Inside a sealed, grease-packed gear case, one of two food paddles must turn the opposite way to the other. This gear sits between the fixed sun and that paddle's pinion; 1200 are needed a year.

The sun has 48 teeth and the pinion 22, both module 1 with a 20° pressure angle. The gear's axis is 35 mm from the sun's and 22 mm from the pinion's, on a fixed 6 mm hardened pin. The case floor and the lid's underside are 10 mm apart, and the pocket's radius is 13 mm. The sun's teeth run from 1.0 to 8.8 mm above the floor.

It turns at 131 rpm on its pin. If a paddle jams at the motor's peak torque, each mesh carries 460 N. The grease is food grade, and some water may get past the seals.

The axis distances leave one tooth count: 35 − 24 = 11 mm of pitch radius, so 22 teeth at module 1. Material and width are mine to choose.

I make it as wide as the sun's teeth, 7.8 mm. At 460 N the tooth root sees roughly 460 / (7.8 × 1 × 0.33) = 180 MPa. That is far too much for a plastic gear but easy for hardened steel. Stainless 420 hardens and also stands damp grease. The blank is turned, hobbed and hardened, and then the bore is ground true. Teeth are thinned by 0.1 mm for backlash.

Steel running straight on the steel pin could seize if the grease washes out. I bore the gear to 8 mm and press in a flanged PEEK bush for the 6 mm pin. The bush's 1 mm flange carries the gear above the floor, level with the sun, and 1.2 mm stays free under the lid.

CAD program (build123d, mm):

```python
"""Idler gear, about its own axis. The case floor lies at z = -34, and the lid's underside at z = -24."""

import math
from build123d import *

BACKLASH = 0.1
MODULE = 1
PLANET_TEETH = 22
GEAR_W, GEAR_FACE = -33, 7.8
IDLER_BORE = 8
PLANES = {"X": Plane.YZ, "Y": Plane.XZ, "Z": Plane.XY}
CUT = Mode.SUBTRACT


def polar(r, angle):
    return (r * math.cos(math.radians(angle)), r * math.sin(math.radians(angle)))


def outline(points):
    """A face through corners (a, b) or (a, b, radius)."""
    ends, edges = [], []
    for before, p, after in zip(points[-1:] + points[:-1], points, points[1:] + points[:1]):
        at, r = Vector(*p[:2]), p[2] if len(p) > 2 else 0
        back, on = (Vector(*before[:2]) - at).normalized(), (Vector(*after[:2]) - at).normalized()
        half = math.acos(max(-1, min(1, back.dot(on)))) / 2
        reach = r / math.tan(half) if r else 0
        ends.append((at + back * reach, at + (back + on).normalized() * (r / math.sin(half) - r) if r else None, at + on * reach))
    for (start, crown, end), following in zip(ends, ends[1:] + ends[:1]):
        if crown is not None:
            edges.append(Edge.make_three_point_arc(start, crown, end))
        if (following[0] - end).length > 1e-6:
            edges.append(Edge.make_line(end, following[0]))
    return Face(Wire(edges))


def slab(axis, shape, start, end, mode=Mode.ADD, draft=0):
    """Extrudes an outline from start to end along X (drawn in y, z), Y (x, z), Z (x, y) or a plane's normal."""
    plane = PLANES[axis] if isinstance(axis, str) else axis
    way = Vector(0, 1, 0) if isinstance(axis, str) and axis == "Y" else plane.z_dir
    way_out = way * math.copysign(1, end - start)
    face = Pos(way * start) * (plane * (outline(shape) if isinstance(shape, list) else shape))
    face = face if face.normal_at().dot(way_out) > 0 else -face
    extrude(face, amount=abs(end - start), taper=draft, mode=mode)


def rounds(axis, spots, d, start, end, mode=Mode.ADD):
    """Cylinders at spots, from start to end along the axis."""
    plane = PLANES[axis] if isinstance(axis, str) else axis
    way = Vector(0, 1, 0) if isinstance(axis, str) and axis == "Y" else plane.z_dir
    discs = [Pos(way * start) * (plane * (Pos(p[0], p[1]) * Face(Wire.make_circle(d / 2)))) for p in spots]
    extrude(discs, amount=end - start, dir=way, mode=mode)


def holes(axis, spots, d, start, end):
    rounds(axis, spots, d, start, end, CUT)


def spur(module, teeth, backlash=BACKLASH):
    """Outline of a 20 degree involute gear with a tooth on +x."""
    pitch = module * teeth / 2
    base, tip, root = pitch * math.cos(math.radians(20)), pitch + module, pitch - 1.25 * module
    involute = lambda r: math.degrees(math.tan(a := math.acos(min(1, base / r))) - a)
    half = lambda r: 90 / teeth - math.degrees(backlash / 2 / pitch) + involute(pitch) - involute(r)
    foot = root + 0.3 * module
    flank = [(foot, half(foot)), (pitch, half(pitch)), (tip, half(tip))]
    heel, edges = half(foot) + math.degrees(0.25 * module / root), []
    for k in range(teeth):
        at = 360 * k / teeth
        up, down = [polar(r, at - a) for r, a in flank], [polar(r, at + a) for r, a in flank[::-1]]
        edges += [Edge.make_line(polar(root, at - heel), up[0]), Edge.make_three_point_arc(*up), Edge.make_line(up[2], down[0]), Edge.make_three_point_arc(*down),
                  Edge.make_line(down[2], polar(root, at + heel)), Edge.make_line(polar(root, at + heel), polar(root, at + 360 / teeth - heel))]
    return Face(Wire(edges))


SUN_TOP = GEAR_W + GEAR_FACE

with BuildPart() as idler:
    slab("Z", spur(MODULE, PLANET_TEETH), GEAR_W, SUN_TOP)
    holes("Z", [(0, 0)], IDLER_BORE, GEAR_W, SUN_TOP)

result = idler.part
```
